- At a robot's elbow a tapered roller bearing sits in each prong of a fork. This part closes the bearing's bore and holds its outer ring at a set depth, so that the rollers can be preloaded.
- Datum: the prong's outer face, flat to 196 mm across, with six M8 threads, 18 deep, on a 148 circle.
- The bore is 110. The outer ring's face lies 16.25 inside the datum, and a shim ring, 90 × 110 and nominally 0.5 thick, goes on it. Shims are chosen at assembly.
- The joint's pin turns in the middle. Its end washer is 70 across, and its screw head comes up level with the datum.
- Thrust from the bearing: up to 10 kN.
- Dust and spatter outside, grease inside.
- Two per robot, so 2,000 a year.

This is a lid that pushes. A spigot reaches 15.75 mm into the bore and presses the shim and outer ring, while the flange seats on the prong. The shim alone then sets the preload, and every cap is the same.

All its working faces are round and must be square to each other, so it is turned from C45 bar in one piece. The spigot is 109.7 across, loose enough to slide in, since the bearing needs no centring from it.

The inside is hollowed to 96, which leaves a ring that meets the shim. The hollow goes 4 mm past the datum to clear the turning screw head. That leaves a 10 mm floor in a 14 mm flange, 180 across. With 10 kN on the spigot, bending stays under 40 MPa even at 10 mm. Six M8 heads sink 8 mm and end flush, so nothing catches a hose.

CAD program (FreeCAD, mm):

```python
"""Elbow cap. z runs outward along the joint's pin from the middle of the fork; the datum, the prong's outer face, is z = FORK_OUT."""

import math
import FreeCAD as App
import Part
from FreeCAD import Vector

LEAD = 0.8
FREE_FIT = 0.3  # a spigot is so much under size
CLEAR = {3: 3.4, 4: 4.5, 5: 5.5, 6: 6.6, 8: 9, 10: 11, 12: 14, 16: 17.5, 20: 22}
ELBOW_BEARING = (60, 110, 23.75)
ELBOW_SHIM = (90, 110, 0.5)  # DIN 988; the elbow's are picked to preload its rollers
FORK_OUT = 206
ELBOW_SEAT, ELBOW_CAP, ELBOW_CAP_T, ELBOW_CAP_BOLTS = 166, 180, 14, (74, 6)


def sunk(d, grip, above, at):
    """A clearance hole under a cap screw's seat, and the head's counterbore over it."""
    r, head = CLEAR[d] / 2, 0.75 * d + 1
    hole = Part.makeCylinder(r, grip, at - Vector(0, 0, grip))
    return hole.fuse(Part.makeCylinder(head, above, at))


cone = ELBOW_SEAT + ELBOW_BEARING[2]
start, top = cone + ELBOW_SHIM[2], FORK_OUT + ELBOW_CAP_T
spigot, bore, rim = (ELBOW_BEARING[1] - FREE_FIT) / 2, (ELBOW_BEARING[1] - 14) / 2, ELBOW_CAP / 2

# Half section; edges are broken
points = [
    (bore + LEAD, start),
    (spigot - LEAD, start),
    (spigot, start + LEAD),
    (spigot, FORK_OUT),
    (rim - LEAD, FORK_OUT),
    (rim, FORK_OUT + LEAD),
    (rim, top - LEAD),
    (rim - LEAD, top),
    (0, top),
    (0, FORK_OUT + 4),
    (bore, FORK_OUT + 4),
    (bore, start + LEAD),
]
section = Part.Face(Part.makePolygon([Vector(x, 0, z) for x, z in points + points[:1]]))
cap = section.revolve(Vector(0, 0, 0), Vector(0, 0, 1), 360)

radius, count = ELBOW_CAP_BOLTS
for k in range(count):
    a = 2 * math.pi * k / count
    at = Vector(radius * math.cos(a), radius * math.sin(a), FORK_OUT + 6)
    cap = cap.cut(sunk(8, 6, ELBOW_CAP_T, at))

result = cap
Part.show(result)
```
